Left of three soft keys above a pipette's display; it passes a thumb's press to a switch. Sizes in mm from the switch's axis and the end of its stem, seen from the front.
- Switch: 2.4 stem, 3.5 N, travel 0.25; its body starts 2 behind the stem's end
- Handle's skin, to be continued by the key: 1.6 in front of the stem's end, falling back a little over 1 toward the left edge
- Opening's left edge: 4 away at the bottom, 1.9 at the top
- Middle key: 3.3 away at the bottom, 3.9 at the top
- Lens: edge 4.5 below; its back is 0.6 in front of the stem's end, with 1.5 of free height behind the edge
- Eject key: 5.1 above
- The key mustn't fall out, and is to be found by touch
- Wiped with 70% ethanol
- 12,000 a year

A key this small has to stay on its switch, move 0.25 mm without rubbing, and be found without looking. I mould it in PC-ABS, and its curved face continues the handle's skin.

The body is 8.8 mm high and about 2.4 mm thick over the switch. Gaps of 0.3 to 0.4 mm all round let it move freely.

A boss 4.4 mm across on the back has a 2.38 mm socket, 1.5 mm deep, that presses onto the 2.4 mm stem. It ends 0.5 mm from the switch body, so 0.25 mm is left at full travel.

The press is light because a tight socket can crack: at 2.3 mm, the stem would stretch it by up to 4.3%, which is about the yield of PC-ABS and far more than it bears for long when wiped with ethanol. At 2.38 mm the stretch is 0.8%. Another 0.02 mm would double that, so the mould's core pin starts thick and is ground down until the socket just grips.

The press fit alone could work loose. A tongue 2.4 mm wide and 1.2 mm thick therefore reaches 1.1 mm behind the lens. The key can come forward by less than 0.5 mm before the tongue meets the lens, and the socket is still on the stem.

A pip of 1.6 x 1 mm, 0.3 mm high, marks the key for the thumb.

CAD program (CadQuery, mm):

```python
"""Left soft key, with a pip. Drawn in its place in the pipette: the switch's axis is at x -6.8, z 222.8, its stem ends at y -19.2, and the front is toward -y."""

import math
import cadquery as cq

SEAM_Y = -3
HANDLE = [(147, 11.6, 9, 14.5, 2.3, 2.5), (160, 11.8, 12, 14.7, 3, 2.7), (178, 12.8, 16, 15, 4, 3.2), (194, 13.7, 17.6, 15.3, 4.5, 3.5),
          (208, 14.1, 18, 15.4, 4.5, 3.5), (222, 13.8, 18, 15.4, 4.5, 3.5), (232, 13.5, 18, 15.3, 4, 3.5), (238, 13.9, 18.9, 15.9, 3.2, 3.7),
          (244, 15.2, 21.2, 18, 2.7, 4)]
OVAL = [(0, 163), (2.6, 164.4), (5.4, 168.5), (8.6, 178), (10.9, 193), (11.6, 206), (10.8, 218.5), (8.5, 228.5), (5.6, 235.3), (2.8, 238.1), (0, 238.8)]
LENS_TOP = 218.5
KEYS_TOP = 227.7
KEY_GAP = 0.2
KEY_BACK = -18.4
SWITCHES = [(-6.8, 222.8, 90), (0, 222.8, 90), (6.8, 222.8, 90), (0, 231.7, 0)]  # x, z, turn
SWITCH_H, SWITCH_STEM, KEY_PLAY = 4.5, 2.4, 0.3
TONGUE_W, TONGUE_T, TONGUE_L = 2.4, 1.2, 1.3
BOARD_Y = -13.7
BOARD_T = 1


def box(xs, ys, zs):
    size = [abs(b - a) for a, b in (xs, ys, zs)]
    return cq.Workplane(origin=(min(xs), min(ys), min(zs))).box(*size, centered=False)


def handle_row(z):
    """The handle's sizes at a height, on smooth curves through its rows."""
    k = min(max(sum(row[0] <= z for row in HANDLE) - 1, 0), len(HANDLE) - 2)
    before, a, b, after = (HANDLE[min(max(i, 0), len(HANDLE) - 1)] for i in range(k - 1, k + 3))
    step = b[0] - a[0]
    t = (z - a[0]) / step
    return [(1 + 2 * t) * (1 - t) ** 2 * q + t * t * (3 - 2 * t) * r + step * t * (1 - t) * ((1 - t) * (r - p) / (b[0] - before[0]) - t * (s - q) / (after[0] - a[0]))
            for p, q, r, s in zip(before[1:], a[1:], b[1:], after[1:])]


def handle(wall=0):
    """The front half of the handle, less a wall."""
    sections = []
    for i in range(25):
        z = HANDLE[0][0] + (HANDLE[-1][0] - HANDLE[0][0]) * i / 24 + wall / 10 * (i / 12 - 1)
        half, depth, _, n, _ = handle_row(z)
        half, depth = half - wall, depth - wall
        lean, fine = depth / 40, []
        for k in range(401):
            cos = math.cos(k * math.pi / 400)
            rise = math.sin(k * math.pi / 400) ** (2 / n) if 0 < k < 400 else 0
            fine.append(cq.Vector((half - lean * rise) * math.copysign(abs(cos) ** (2 / n), cos), SEAM_Y - depth * rise, z))
        run = [0]
        for a, b in zip(fine, fine[1:]):
            run.append(run[-1] + (b - a).Length)
        points = [fine[0]]
        for k in range(1, 14):
            s = run[-1] * k / 14
            j = sum(r <= s for r in run) - 1
            points.append(fine[j] + (fine[j + 1] - fine[j]) * ((s - run[j]) / (run[j + 1] - run[j])))
        points.append(fine[-1])
        ways = [cq.Vector(-lean, way * depth, 0).normalized() * (run[-1] / 14) for way in (-1, 1)]
        curve = cq.Edge.makeSpline(points, tangents=ways, parameters=list(range(15)), scale=False)
        sections.append(cq.Wire.assembleEdges([curve, cq.Edge.makeLine(fine[-1], fine[0])]))
    return cq.Workplane(obj=cq.Solid.makeLoft(sections))


def oval(gap, back):
    """The oval that lens and keys share, less a gap."""
    low, high = OVAL[0][1], OVAL[-1][1]
    half = [(max(x - gap, 0), z + gap * (low + high - 2 * z) / (high - low)) for x, z in OVAL]
    outline = half + [(-x, z) for x, z in half[-2:0:-1]]
    return cq.Workplane("XZ", origin=(0, back, 0)).spline(outline, periodic=True, makeWire=True).extrude(back + 24)


k = 0

x, z, _ = SWITCHES[k]
stem_y = BOARD_Y - BOARD_T - SWITCH_H

lines = [(-15, -15), (-3.7, -3.1), (3.7, 3.1), (15, 15)]  # between the keys: x below and above
(a, b), (c, d) = lines[k:k + 2]
sides = (
    cq.Workplane("XZ")
    .polyline([(a + KEY_GAP, LENS_TOP), (c - KEY_GAP, LENS_TOP), (d - KEY_GAP, KEYS_TOP), (b + KEY_GAP, KEYS_TOP)])
    .close()
    .extrude(30)
)

key = (
    handle()
    .intersect(oval(KEY_PLAY, KEY_BACK))
    .intersect(box((-20, 20), (-40, 0), (LENS_TOP + KEY_GAP, KEYS_TOP - KEY_GAP)))
    .intersect(sides)
)

pip = (
    cq.Workplane("XZ", origin=(x, stem_y - 0.5, z - 1.2))
    .slot2D(1.6, 1)
    .extrude(5)
    .intersect(handle(-0.3))
)

# The lens traps the soft keys by their tongues
tongue_x = 0.76 * x
tongue = box(
    (tongue_x - TONGUE_W / 2, tongue_x + TONGUE_W / 2),
    (KEY_BACK + 0.25 - TONGUE_T, KEY_BACK + 0.25),
    (LENS_TOP - TONGUE_L, LENS_TOP + 1.4),
)

boss = cq.Workplane("XZ", origin=(x, KEY_BACK + 0.7, z)).circle((SWITCH_STEM + 2) / 2).extrude(1)
stem = cq.Workplane("XZ", origin=(x, stem_y, z)).circle((SWITCH_STEM - 0.02) / 2).extrude(-3)  # a light press, so that the socket doesn't crack

result = key.union(pip).union(tongue).union(boss).cut(stem)
```
